Each rear caster of a 230 kg wheeled robot bolts to a steel pad, 84 mm across the robot and 100 mm along it. The pad hangs under the chassis shelf on two upright plates; please design that plate. The pad's top is 107.9 mm above the floor and the shelf's underside 190.3 mm. The plates stand across the robot, 92 mm apart, centred on the caster. The shelf is 4.76 mm steel.

At worst one caster carries 1200 N, with its wheel trailing 27 mm to any side. Rolling over a lip adds 500 N along the robot. The room is dry and indoors. We need 240 a year.

The plate fills the 82.4 mm between pad and shelf and carries load both upright and flatwise. I cut it by laser from 3.42 mm S235 and weld it at both edges, so it needs no bends or holes.

The flatwise push decides the thickness. Two plates held at top and bottom share 500 N, so each bends with 500 × 82.4 / 4 = 10,300 N mm. At the 72 mm lower edge the section modulus is 72 × 3.42² / 6 = 140 mm³, which gives about 73 N/mm². The upright load adds little. With the wheel's trail and the push at the floor, one plate carries 600 + (1200 × 27 + 500 × 149) / 92 ≈ 1760 N, or 7 N/mm² on 246 mm².

The lower edge is 72 mm long, which leaves 6 mm of pad at each end for the weld. The upper edge widens to 100 mm, for a longer weld on the thinner shelf.

CAD program (build123d, mm):

```python
"""Caster web, drawn flat: x across the robot, y upward from the pad's top, z through the thickness."""

from functools import cache
from math import radians, sin, tan
from build123d import *

SKIN = 1.9
WALL_T = 3.42


def outline(points, plane=Plane.XY):
    """A closed outline through (x, y) or (x, y, corner radius)."""
    corners = []
    for before, here, after in zip([points[-1], *points], points, [*points[1:], points[0]]):
        p, radius = Vector(here[:2]), here[2] if len(here) > 2 else 0
        a, b = (Vector(before[:2]) - p).normalized(), (Vector(after[:2]) - p).normalized()
        half = radians(a.get_angle(b)) / 2
        corners.append((p + a * radius / tan(half), p + (a + b).normalized() * radius * (1 / sin(half) - 1), p + b * radius / tan(half)) if radius else (p, None, p))
    with BuildSketch(plane) as sketch:
        with BuildLine():
            for (start, middle, end), following in zip(corners, [*corners[1:], corners[0]]):
                if middle is not None:
                    ThreePointArc(start, middle, end)
                if (following[0] - end).length > 1e-6:
                    Line(end, following[0])
        make_face()
    return sketch.sketch


FLOOR_T = 4.76
LEDGE_Z = 197
SHELF_TOP = LEDGE_Z - SKIN
SHELF_Z = SHELF_TOP - FLOOR_T
CASTER_H = 100
PAD_T = 7.94


@cache
def make_caster_web():
    height = SHELF_Z - CASTER_H - PAD_T
    with BuildPart() as web:
        extrude(outline([(-36, 0), (36, 0), (50, height), (-50, height)]), WALL_T)
    return web.part


result = make_caster_web()
```
